We need 400 heat sinks a year for the inverter of a benchtop plasma treater. Five semiconductors put 55 W into it. A fan blows 7 L/s along it, and a thermostat trips at 75 °C; rooms reach 50 °C.

The datum is the chassis surface, midway between four M4 nuts on 110 x 119 mm. x runs away from the fan, y rearward.

- Fan: outlet face at x -88.5, axis 46.5 mm up, bore 76.4 mm.
- Semiconductors: on a face 70 mm up, M3 screws at x -62, -38, -14, 10 and 40, all at y 4.8.
- Circuit board above them: 170 x 110 mm, with a wing from x -49 to 22 that reaches y 87, on M3 pillars at x ±72, y ±43, and at x -29.5, y 43. The chassis screws are driven from above with the board fitted.
- Thermostat: on the rear side, M3 screws at x -27 and -3, 55 mm up.
- Cable tie: rear side, x 25, 37 mm up.
- Power supply: starts at y 65.5.

Vans give shocks of 5 g.

Removing 55 W with 7 L/s warms the air by 55 / (0.007 x 1.15 x 1,005) = 7 K. What remains is to give that air enough surface. Nine fins, 56 mm deep and 167.5 mm long, offer 9 x 2 x 0.056 x 0.1675 = 0.17 m². I estimate 18 K over the room, so 68 °C in the hottest one; this is to be tested.

The section is constant, so it is extruded in 6063-T6, sawn and drilled, and the semiconductors' face is skimmed flat. The fins hang under an 8 mm plate between two 4 mm legs, and the chassis closes the duct. They taper from 3.4 to 1.6 mm, which makes the die's tongues thicker at their roots.

A fin pitch of 9.6 mm puts every M3 hole in the plate over a gap, so the taps run right through. The feet reach 65 mm from the middle. Their screws lie 4.5 mm outside the board's edge, where a key gets at them. The fan's end stops 1 mm short of the fan, so little air escapes sideways.

CAD program (FreeCAD, mm):

```python
"""Heat sink."""

import math
import FreeCAD as App
import Part
from FreeCAD import Vector

CLEAR = {3: 3.4, 4: 4.5, 5: 5.5}
TIE_BRIDGE = 9
SINK_L, SINK_W, SINK_H, SINK_BASE, SINK_LEG, SINK_FOOT = 160, 100, 70, 8, 4, 15
SINK_NOSE = 7.5  # it runs on so far to the left, to within 1 of the fan
WALL_TIE = (25, 37)  # a cable tie on the rear leg
SINK_TIES = [(WALL_TIE[0], WALL_TIE[1] + up * TIE_BRIDGE / 2) for up in (-1, 1)]
FINS, FIN_ROOT, FIN_TIP, FIN_H, FIN_PITCH, SINK_SCREWS = 9, 3.4, 1.6, 56, 9.6, (110, 119)
POWER_HOLES = (144, 86)
WING_HOLE = (-29.5, POWER_HOLES[1] / 2)
IGBT_PLACES = [(x, FIN_PITCH / 2) for x in (-62, -38, -14, 10)]
BRIDGE_PLACE = (40, FIN_PITCH / 2)
THERMOSTAT_X = -15
THERMOSTAT_UP = 55
THERMOSTAT_SCREWS = 24


def corners(across, along, middle=(0, 0)):
    return [(middle[0] + i * across / 2, middle[1] + j * along / 2) for j in (-1, 1) for i in (-1, 1)]


def pair(across, middle=(0, 0)):
    return [(middle[0] + i * across / 2, middle[1]) for i in (-1, 1)]


POWER_PILLARS = [*corners(*POWER_HOLES), WING_HOLE]


def rounded_face(points, radii):
    """A face with an arc of the given radius at each corner."""
    arcs = []
    for i, (point, radius) in enumerate(zip(points, radii)):
        back = (points[i - 1] - point).normalize()
        ahead = (points[(i + 1) % len(points)] - point).normalize()
        half = back.getAngle(ahead) / 2
        reach = radius / math.tan(half)
        middle = point + (back + ahead).normalize() * (radius / math.sin(half) - radius)
        arcs.append((point + back * reach, middle, point + ahead * reach))
    edges = []
    for i, arc in enumerate(arcs):
        edges.append(Part.Arc(*arc).toShape())
        edges.append(Part.LineSegment(arc[2], arcs[(i + 1) % len(arcs)][0]).toShape())
    return Part.Face(Part.Wire(edges))


def sink_section():
    outer, inner, foot = SINK_W / 2, SINK_W / 2 - SINK_LEG, SINK_W / 2 + SINK_FOOT
    root = SINK_H - SINK_BASE
    outline = [
        (-foot, 0), (-foot, SINK_LEG), (-outer, SINK_LEG), (-outer, SINK_H),
        (outer, SINK_H), (outer, SINK_LEG), (foot, SINK_LEG), (foot, 0),
        (inner, 0), (inner, root),
    ]
    for i in reversed(range(FINS)):
        y = (i - (FINS - 1) / 2) * FIN_PITCH
        outline += [
            (y + FIN_ROOT / 2, root), (y + FIN_TIP / 2, root - FIN_H),
            (y - FIN_TIP / 2, root - FIN_H), (y - FIN_ROOT / 2, root),
        ]  # tapered, for the die's tongues
    outline += [(-inner, root), (-inner, 0)]
    radii = [1.5 if z == root else 0.6 for y, z in outline]  # 1.5 at the fins' roots
    return rounded_face([Vector(SINK_L / 2, y, z) for y, z in outline], radii)


sink = sink_section().extrude(Vector(-(SINK_L + SINK_NOSE), 0, 0))

sink = sink.cut([Part.makeCylinder(CLEAR[4] / 2, SINK_LEG, Vector(x, y, 0)) for x, y in corners(*SINK_SCREWS)])

# M3, through into the gaps between the fins
sink = sink.cut([
    Part.makeCylinder(3 / 2, SINK_BASE + 1, Vector(x, y, SINK_H - SINK_BASE - 1))
    for x, y in (*IGBT_PLACES, BRIDGE_PLACE, *POWER_PILLARS)
])

wall_holes = [(x, z, 3 / 2) for x, z in pair(THERMOSTAT_SCREWS, (THERMOSTAT_X, THERMOSTAT_UP))]  # M3
wall_holes += [(x, z, CLEAR[4] / 2) for x, z in SINK_TIES]
sink = sink.cut([
    Part.makeCylinder(radius, SINK_LEG, Vector(x, SINK_W / 2, z), Vector(0, -1, 0))
    for x, z, radius in wall_holes
])

result = sink
Part.show(result)
```
